- Holds a lamp and a split photodiode in line, on either side of a moving vane. Together they sense the null position of a balance's lever.
- Measure x outward from the cell's side face, y rearward from the vane and z upward from the beam. The beam runs along y at x = 5 mm.
- Lamp and photodiode: metal cans 4.7 mm across and 5 mm long, with 5.4 mm flanges at their outer ends. Leads leave there.
- Vane: 0.5 mm thick, from x = 1 to 7.5 mm, reaching down to z = -3 mm. It moves 0.35 mm up and down. Its arm passes over at z = 8 mm.
- Cell: aluminium, with M3 threads at y = 10 and 23, z = -9.5 mm.
- A circuit board stands at x = 15 mm, on 6 mm spacers at y = 18, z = -19 and 13 mm.
- The beam must not drift against the cell between 10 and 30 °C.
- Quantity: 3,000 yearly.

Any shift of the beam against the cell reads as weight. The holder is therefore aluminium, like the cell, and grows with it. In steel, the 9.5 mm from screws to beam would grow differently by 9.5 x 20 K x 0.0000115 = 0.002 mm.

It is milled from bar, 10 mm thick, which leaves 5 mm to the circuit board. Two jaws, each 5 mm long like the cans, rise from a bar 9 mm high. One 4.75 mm bore goes through both, so lamp and photodiode are in line without adjusting.

The gap between the jaws is 3 mm, with 1.25 mm of air on each side of the vane. Its floor is 2 mm below the vane's tip, well beyond the 0.35 mm of travel. The jaws end 4 mm above the beam, under the vane's arm.

Behind the rear jaw the top is cut away, which frees the photodiode's flange and leads. The bar runs on there to two 3.2 mm holes for the screws, and passes between the board's spacers.

CAD program (CadQuery, mm):

```python
"""Sensor holder. Holds lamp and photodiode on either side of the vane, in metal that grows as the cell does.

The brief's datum lies at (15, 56, 32) here: the cell's side face at x = 15, the vane at y = 56, the beam at z = 32.
"""

import cadquery as cq

CELL_W = 30
BEAM_X, BEAM_Y, BEAM_Z, CAN_D, JAW, JAW_GAP = 20, 56, 32, 4.7, 5, 3
HOLDER_T, HOLDER_Z, HOLDER_H, HOLDER_BACK, HOLDER_SCREWS = 10, 27, 18, 84, [(66, 22.5), (79, 22.5)]
CAN_Y = JAW + JAW_GAP / 2

x0, top = CELL_W / 2, HOLDER_Z + HOLDER_H / 2

holder = (
    cq.Workplane("YZ", origin=(x0, 0, 0))
    .polyline([
        (BEAM_Y - CAN_Y, top - HOLDER_H),
        (HOLDER_BACK, top - HOLDER_H),
        (HOLDER_BACK, HOLDER_Z),
        (BEAM_Y + CAN_Y, HOLDER_Z),
        (BEAM_Y + CAN_Y, top),
        (BEAM_Y + JAW_GAP / 2, top),
        (BEAM_Y + JAW_GAP / 2, HOLDER_Z),
        (BEAM_Y - JAW_GAP / 2, HOLDER_Z),
        (BEAM_Y - JAW_GAP / 2, top),
        (BEAM_Y - CAN_Y, top),
    ])
    .close()
    .extrude(HOLDER_T)
    .pushPoints(HOLDER_SCREWS)
    .circle(3.2 / 2)
    .cutBlind(HOLDER_T)
    .copyWorkplane(cq.Workplane("XZ"))
    .moveTo(BEAM_X, BEAM_Z)
    .circle((CAN_D + 0.05) / 2)
    .cutBlind(-HOLDER_BACK)
)

result = holder
```
